- Function: carry two spring loads of 40 N each, pressing down, from a cooler's mounting screws into its base. One piece serves the right side; turned round, it serves the left. That makes 60,000 a year.
- Datum: centre of the base's contact face, z up.
- Springs, 7.8 mm in diameter, stand at (37.5, ±37.5) on a seat at z = −1. Screw necks of 4 mm slide through, and a 7 mm clip stops against the underside.
- Base: two ledges with their tops at z = 3.5, out to x = 21, between |y| = 16 and 25. M3 screws come up through them at (12.5, ±20.5) and end at z = 5.3. Past x = 21 the base's underside is at z = 5.3.
- Pipe bends between y = −9.3 and 12.3 reach x = 27 at z = 5.
- A fan lies above z = 6.
- Keep within 47.5 mm of the centre in x and y.

Only 1.8 mm is free between ledge and base, so the piece is 1.5 mm sheet. Each arm runs out along the diagonal, 10 mm wide. Where it narrows to that width, bending is 40 × 15/(10 × 1.5²/6) = 160 MPa, and twist near the ledge adds to it. Soft steel could yield, so I take C45, stamped, then hardened and nickel-plated.

Two ears lie on the ledges, reaching in to x = 8, and are tapped M3. The 1.5 mm of thread is three turns.

A strip from x = 27.5 to 30.5 joins the two halves, which keeps the feet at their spacing. Its inner edge passes the pipe bends with 0.5 mm to spare.

The arms step down 6 mm to the spring seats at 75 degrees, with an inner radius of 2.25 mm, 1.5 thicknesses, as carbon steel needs. The foot holes are 4.5 mm, so the 4 mm necks can find their threads. Rounded foot corners end 44 mm from the centre in x and y.

CAD program (OpenSCAD, mm):

```openscad
// Bracket. The right-hand bracket, with its top at z = 0. The left-hand one is the same, turned round.

$fn = 96;

STRAP_Z = 15.5;
FOOT_Z = 9.5;
MOUNT_PITCH = 75; // LGA115x and LGA1200: four M3 on a square
STRAP_T = 1.5;
STRAP_X = [27.5, 30.5]; // the inner edge clears the pipes' bends
EAR_X = 8; // the ears press on the base's ledges
EAR_Y = [16.5, 24.5];
EAR_R = 3;
STRAP_SCREW_X = 12.5; // tapped in the ears
STRAP_SCREW_Y = 20.5;
STRAP_THREAD = 3;
STRAP_R = 2.25;
STEP_ANGLE = 75;
ARM_W = 10; // along the diagonal
STEP_AT = 45;
ARM_END = 59;
FOOT_R = 3;
WAIST_R = 2;
FOOT_HOLE = 4.5;

eps = 0.01;
drop = STRAP_Z - FOOT_Z;
run = drop / 2 / tan(STEP_ANGLE);
mitre = STRAP_T / 2 * tan(STEP_ANGLE / 2);

// The points of one corner's arc, between its neighbours
function arc(before, corner, after) =
    let (
        p = [corner.x, corner.y],
        d1 = p - [before.x, before.y],
        d2 = [after.x, after.y] - p,
        u = d1 / norm(d1),
        r = corner.z,
        heading = atan2(d1.y, d1.x),
        turn = atan2(cross(d1, d2), d1 * d2),
        s = sign(turn),
        centre = p - u * r * tan(abs(turn) / 2) + s * r * [-u.y, u.x],
        steps = ceil($fn * abs(turn) / 360)
    )
    r == 0 ? [p] : [
        for (i = [0 : steps])
            let (a = heading + turn * i / steps)
            centre + s * r * [sin(a), -cos(a)]
    ];

// A polygon from [x, y, radius] corners
module rounded(corners) {
    n = len(corners);
    polygon([
        for (i = [0 : n - 1])
            each arc(corners[(i + n - 1) % n], corners[i], corners[(i + 1) % n])
    ]);
}

// A point in plan, measured along and across the diagonal of a bracket's arm
function on_arm(along, across) = [along + across, along - across] / sqrt(2);

// The strap, its ear and the arm, in plan
module outline() {
    offset = ARM_W / sqrt(2);
    rounded([
        [STRAP_X[0], -eps, 0],
        [STRAP_X[1], -eps, 0],
        [STRAP_X[1], STRAP_X[1] - offset, WAIST_R],
        for (side = [1, -1]) [each on_arm(ARM_END, side * ARM_W / 2), FOOT_R],
        [EAR_Y[1] - offset, EAR_Y[1], WAIST_R],
        [EAR_X, EAR_Y[1], EAR_R],
        [EAR_X, EAR_Y[0], EAR_R],
        [STRAP_X[0], EAR_Y[0], 2 * WAIST_R]
    ]);
}

// The strap and the stepped arm, drawn from the side, along the diagonal
module side_profile() {
    top = [
        [0, 0, 0],
        [STEP_AT - run + mitre, 0, STRAP_R + STRAP_T],
        [STEP_AT + run + mitre, -drop, STRAP_R],
        [ARM_END + eps, -drop, 0]
    ];
    bottom = [
        [ARM_END + eps, -drop - STRAP_T, 0],
        [STEP_AT + run - mitre, -drop - STRAP_T, STRAP_R + STRAP_T],
        [STEP_AT - run - mitre, -STRAP_T, STRAP_R],
        [0, -STRAP_T, 0]
    ];
    rounded(concat(top, bottom));
}

// Cuts or fills the bracket's whole height
module through() {
    translate([0, 0, -drop - STRAP_T - eps])
        linear_extrude(height = drop + STRAP_T + 2 * eps)
            children();
}

module half() {
    difference() {
        intersection() {
            through() outline();
            rotate([90, 0, 45])
                linear_extrude(height = 2 * ARM_END, center = true)
                    side_profile();
        }
        through() {
            translate([MOUNT_PITCH / 2, MOUNT_PITCH / 2]) circle(d = FOOT_HOLE);
            translate([STRAP_SCREW_X, STRAP_SCREW_Y]) circle(d = STRAP_THREAD);
        }
    }
}

union() {
    half();
    mirror([0, 1, 0]) half();
}
```
